- Keeps a thin sheet lid, 760 x 535 mm, from flexing, and passes the push of its stay into it.
- Datum: middle of this part, on the lid's underside.
- Lid: 0.91 mm steel. The flat it welds to is 700 mm long.
- Stay bracket: welds to the underside at x 240, on a face 16 mm below the lid, with a foot 24 mm along x and 46 mm across.
- The stay pushes with up to 70 N on a pin 22 mm below that face.
- Lifting force matters: keep it under 1 kg.
- Hangs over water-based cleaner.
- 10,000 a year, spot welded.

Spot welding wants two flat flanges on the lid, and the bracket wants a flat face 16 mm lower. A hat section has both. It is the same all along its length, so it is roll formed from 1.21 mm DC01 coil and cut to 696 mm, just inside the lid's flat.

It is 88 mm wide over the flanges. The crown is about 61 mm across, and its 55 mm flat takes the bracket's 46 mm foot. The second moment of area is about 5,500 mm⁴; an 88 mm strip of the lid's own sheet has 5.5 mm⁴. The mass is about 0.75 kg.

The bends have a 2 mm inside radius. Both ends stay open. The part is powder coated together with the lid after welding. Powder reaches only a few centimetres into the 15 mm high tunnel between hat and lid, so some 600 mm of its inside would stay bare steel and rust over the cleaner. Once the powder is cured, cavity wax is therefore sprayed in through both open ends. A flexible lance goes 350 mm into each end and sprays all round while it is drawn out, so the wax covers the whole 696 mm, on the hat and on the lid above it. The model shows only the bare steel, without the powder coat or the wax.

CAD program (FreeCAD, mm):

```python
"""Lid stiffener. Its inside is sprayed with cavity wax after powder coating."""

import math

import FreeCAD as App
import Part
from FreeCAD import Vector

SHEET = 1.21
BEND_R = 2
HAT_L = 696
HAT_W = 88
HAT_CROWN = 60
HAT_H = 16


def both_sides(half):
    return half + [(-u, v) for u, v in reversed(half)]


HAT_LINE = both_sides([(-HAT_W / 2, -SHEET / 2), (-HAT_CROWN / 2, -SHEET / 2), (-HAT_CROWN / 2, SHEET / 2 - HAT_H)])
line = HAT_LINE
t = SHEET
start = -HAT_L / 2
end = HAT_L / 2


def sheet_side(d):
    """Points of the sheet surface at height d from its middle line."""
    points = []
    for u, v in line:
        if abs(u) < HAT_W / 2 - t:
            u -= d * math.copysign(1, u)
        points.append(Vector(start, u, v + d))
    return points


def bend_edges(shape, heights):
    """Long edges at the given heights, without the flange ends."""
    return [
        e for e in shape.Edges
        if abs(e.BoundBox.XLength - (end - start)) < 0.01
        and abs(e.CenterOfMass.y) < HAT_W / 2 - t
        and any(abs(e.CenterOfMass.z - z) < 0.01 for z in heights)
    ]


outline = sheet_side(t / 2) + sheet_side(-t / 2)[::-1]
profile = Part.Face(Part.makePolygon(outline + [outline[0]]))
sheet = profile.extrude(Vector(end - start, 0, 0))

# outside and inside of the bends
sheet = sheet.makeFillet(BEND_R + t, bend_edges(sheet, (0, -HAT_H)))
sheet = sheet.makeFillet(BEND_R, bend_edges(sheet, (-t, t - HAT_H)))

result = sheet
Part.show(result)
```
